Two AAA cells lie in the underside of a pocket scale. Their cover must come off with a fingernail and stay on if the scale is dropped. Origin at the centre of the cover's outer face, flush with the case; y rearward, z into the case; mm.
- Seat in the case: 50.4×24, R1.2, 1.1 deep; the cells reach down to its floor.
- Rear: two openings, 5.4 wide at x ±7. Behind y 12 the case floor is 1.2 thick, with room above it to y 14.3, z 3.3.
- Front: an opening 14.6 wide from y −15 to −10, z 9.5 high, its walls closing in by 3°. Its front rim ends at z 2.1 and can be hooked.
- Outside, a recess 16.8 wide reaches y −15, with a dip for the nail before it.
- No loose parts, and no tools with side cores.

One ABS moulding does it all, spring included. The plate is 50 x 23.6 x 1.1 mm, which leaves 0.2 mm round it in the seat.

Two tabs, 5 mm wide, reach 1.6 mm beyond the rear edge and hook over the case floor with 0.15 mm of play. The door tilts in on them and is then pressed shut at the front.

There a hairpin latch, 14 mm wide and 1 mm thick, uses the height of the opening: it rises to z 9, so two long legs share the bend. Its barb stands out 0.7 mm and rests 0.15 mm above the rim. A ramp over the barb pushes the leg back on closing. The nail pulls a grip at the leg's foot toward the door, and the grip's ends meet the door's edge after 1.3 mm, before the hairpin is overbent.

Barb and tabs have nothing beneath them, so the mould half that forms the outer face also reaches their undersides.

The model, in CadQuery:

```python
"""Battery door."""

import cadquery as cq

BOTTOM = 0.5
WALL = 1.2
PLAY, FLOAT = 0.2, 0.15  # between moulded pieces: sideways, and under what holds them down
DOOR_L, DOOR_W, DOOR_T = 50, 23.6, 1.1
PLINTH = BOTTOM + DOOR_T + 1
TAB_W, TAB_PITCH, TAB_REACH, TAB_T = 5, 14, 1.6, 1.1
TAB_XS = (-TAB_PITCH / 2, TAB_PITCH / 2)
TAB_Z = WALL + FLOAT
LATCH_W, LATCH_T, LATCH_H, LATCH_R, LATCH_OUT, LATCH_DRAFT, BARB = 14, 1, 7.5, 1.5, -14.8, 3, 0.7
LATCH_IN, BARB_Z = LATCH_T - DOOR_W / 2, PLINTH - BOTTOM + FLOAT
GRIP_W, LATCH_TRAVEL = 16.4, 1.3  # the ends of the latch's grip stop on the door's edge
BOW_Y = LATCH_IN - PLAY - LATCH_R


def latch_flanks():
    return cq.Workplane("XY").rect(LATCH_W, 2 * DOOR_W).extrude(2 * LATCH_H, taper=LATCH_DRAFT)


inner = LATCH_R - LATCH_T
latch = (  # hairpin latch, with a ramp above its barb
    cq.Workplane("YZ")
    .moveTo(BOW_Y + LATCH_R, LATCH_H)
    .lineTo(LATCH_IN, 0)
    .lineTo(LATCH_IN - LATCH_T, 0)
    .lineTo(BOW_Y + inner, LATCH_H)
    .threePointArc((BOW_Y, LATCH_H + inner), (BOW_Y - inner, LATCH_H))
    .lineTo(LATCH_OUT + LATCH_T, BARB_Z)
    .lineTo(LATCH_OUT + LATCH_T, 0)
    .lineTo(LATCH_OUT, 0)
    .lineTo(LATCH_OUT, BARB_Z)
    .lineTo(LATCH_OUT - BARB, BARB_Z)
    .lineTo(LATCH_OUT - BARB, BARB_Z + 0.3)
    .lineTo(LATCH_OUT + 0.35, BARB_Z + 2)
    .lineTo(BOW_Y - LATCH_R, LATCH_H)
    .threePointArc((BOW_Y, LATCH_H + LATCH_R), (BOW_Y + LATCH_R, LATCH_H))
    .close()
    .extrude(LATCH_W, both=True)
    .intersect(latch_flanks())
)

grip = (
    cq.Workplane("XY", origin=(0, LATCH_OUT, 0))
    .box(GRIP_W, -LATCH_OUT - DOOR_W / 2 - LATCH_TRAVEL, DOOR_T, centered=(True, False, False))
    .cut(
        cq.Workplane("XY", origin=(0, LATCH_OUT + LATCH_T, 0))
        .box(LATCH_W, LATCH_TRAVEL, DOOR_T, centered=(True, False, False))
    )
)

door = (
    cq.Workplane("XY")
    .box(DOOR_L, DOOR_W, DOOR_T, centered=(True, True, False))
    .edges("|Z")
    .fillet(1)
    .union(grip)
    .union(latch)
)

# tabs that hook over the housing's floor
tabs = (
    cq.Workplane("XY", origin=(0, 0, DOOR_T))
    .pushPoints([(x, (DOOR_W - WALL) / 2) for x in TAB_XS])
    .rect(TAB_W, WALL)
    .extrude(TAB_Z + TAB_T - DOOR_T)
)
hooks = (
    cq.Workplane("XY", origin=(0, 0, TAB_Z))
    .pushPoints([(x, (DOOR_W + TAB_REACH) / 2) for x in TAB_XS])
    .rect(TAB_W, TAB_REACH)
    .extrude(TAB_T)
)

result = door.union(tabs).union(hooks)
```
